A toy robot's arm is held to its torso by magnets alone, and turns on the part wanted here. Datum: the plane of the arm's flat, on the shoulder axis, distances running into the torso.

The arm has a socket 10.3 mm across and 1 mm deep. It weighs 8 g with its centre of mass 13.4 mm from the axis, and must stay at any angle a child sets. Assume a magnetic pull of 1.9 N and friction of 0.3.

The torso's skin lies at 1.4 mm on the axis. It offers a seat 13.24 mm across with its floor at 2.7 mm, then a hole of 9.33 mm. You have 14 mm of depth.

House a loose 6 mm ball magnet, free to roll, close to the arm. Its cap has a plug 6.56 mm across and 1 mm long, and a flange 8.8 mm across. The ball must survive drops and pulling. We use 200,000 a year.

A level arm needs 0.078 N × 13.4 mm = 1.05 N mm. Friction gives most where the contact is widest, so the stub is 10 mm across and its end is dished by 0.1 mm over 8 mm. It bears on a rim of about 4.35 mm mean radius: 0.3 × 1.9 × 4.35 = 2.5 N mm. The stub reaches the socket's floor, and the flange behind it stays 0.1 mm clear of the arm.

The flange is 13 mm across and stands about 1.3 mm proud of the torso as a rounded bump. Its back carries a ring bead that welds to the seat.

Behind it a tube, 9.1 mm across at the root, passes through the torso's hole. Its chamber is 6.5 mm wide and 7.5 mm deep once capped, and starts right behind the stub, under 1 mm of plastic. The whole part is one ABS moulding, parted under the flange.

The model, in FreeCAD:

```python
"""Shoulder pad. A magnet casing whose flanged end is the rounded bump on the shoulder; the arm's flat lies at z = 0."""

import math
import FreeCAD as App
import Part
from FreeCAD import Vector

SKIN = 1.0  # wall over a ball magnet, at the thinnest point of its rounded seat
RIB = 1.0
DRAFT = 1  # degrees
PLAY = 0.12  # a side, in step joints and round plugs
BEAD_W, BEAD_TIP, BEAD_H = 0.5, 0.1, 0.25  # energy director: welding melts it flat, and the seam closes by its height
LEAD_IN = 0.3
BALL_D = 6  # loose: it rolls over to suit the arm's magnet, even while another magnet in the torso draws it against the cap
CHAMBER_D, CHAMBER_H, SEAT_R = BALL_D + 0.5, BALL_D + 1.5, 2.8
PLUG_H = 1.0
CASING_TAPER = 2 * (CHAMBER_H + PLUG_H) * math.tan(math.radians(DRAFT))
MOUTH_D = CHAMBER_D + CASING_TAPER
CASING_D = MOUTH_D + 2 * RIB
CASING_ROOT_D = CASING_D + CASING_TAPER
STUB_D, STUB_H = 10, 0.9
SOCKET_H = STUB_H + 0.1
STUB = -STUB_H
SHOULDER_X = 24.1
PAD_D, PAD_EDGE_R = 13, 1.2
PAD_SEAT_X = 21.4
PAD_FLANGE = SHOULDER_X - PAD_SEAT_X
DISH_D = 8  # the pad's stub bears in the arm's socket on its rim only, where friction has the most leverage


def lowest_edge(shape):
    return min(shape.Edges, key=lambda e: e.CenterOfMass.z)


def ring_bead(radius, z):
    """An energy director that stands on a round seam."""
    profile = Part.makePolygon([
        Vector(radius - BEAD_W / 2, 0, z),
        Vector(radius + BEAD_W / 2, 0, z),
        Vector(radius + BEAD_TIP / 2, 0, z + BEAD_H),
        Vector(radius - BEAD_TIP / 2, 0, z + BEAD_H),
        Vector(radius - BEAD_W / 2, 0, z),
    ])
    return Part.Face(profile).revolve(Vector(0, 0, 0), Vector(0, 0, 1), 360)


def stub(height=STUB_H):
    """The pilot that keeps a joint on its axis, with a lead-in."""
    pilot = Part.makeCylinder(STUB_D / 2, height, Vector(0, 0, -height))
    return pilot.makeChamfer(LEAD_IN, [lowest_edge(pilot)])


def casing(level):
    """The tube round a ball magnet, behind a stub or a socket."""
    return Part.makeCone(CASING_ROOT_D / 2, CASING_D / 2, CHAMBER_H + PLUG_H, Vector(0, 0, level + SKIN))


def chamber(level):
    """The room in that tube; its rounded seat arches the skin."""
    room = Part.makeCone(CHAMBER_D / 2, MOUTH_D / 2, CHAMBER_H + PLUG_H, Vector(0, 0, level + SKIN))
    return room.makeFillet(SEAT_R, [lowest_edge(room)])


clear = SOCKET_H - STUB_H
pad = Part.makeCylinder(PAD_D / 2, PAD_FLANGE - clear, Vector(0, 0, clear))
pad = pad.makeFillet(PAD_EDGE_R, [lowest_edge(pad)])
pad = pad.multiFuse([stub(SOCKET_H + clear).translated(Vector(0, 0, clear)), casing(STUB)]).removeSplitter()
pad = pad.cut(chamber(STUB))
pad = pad.cut(Part.makeCylinder(DISH_D / 2, clear, Vector(0, 0, -SOCKET_H)))
pad = pad.fuse(ring_bead((CASING_ROOT_D + 2 * PLAY + PAD_D) / 4, PAD_FLANGE)).removeSplitter()

result = pad
Part.show(result)
```
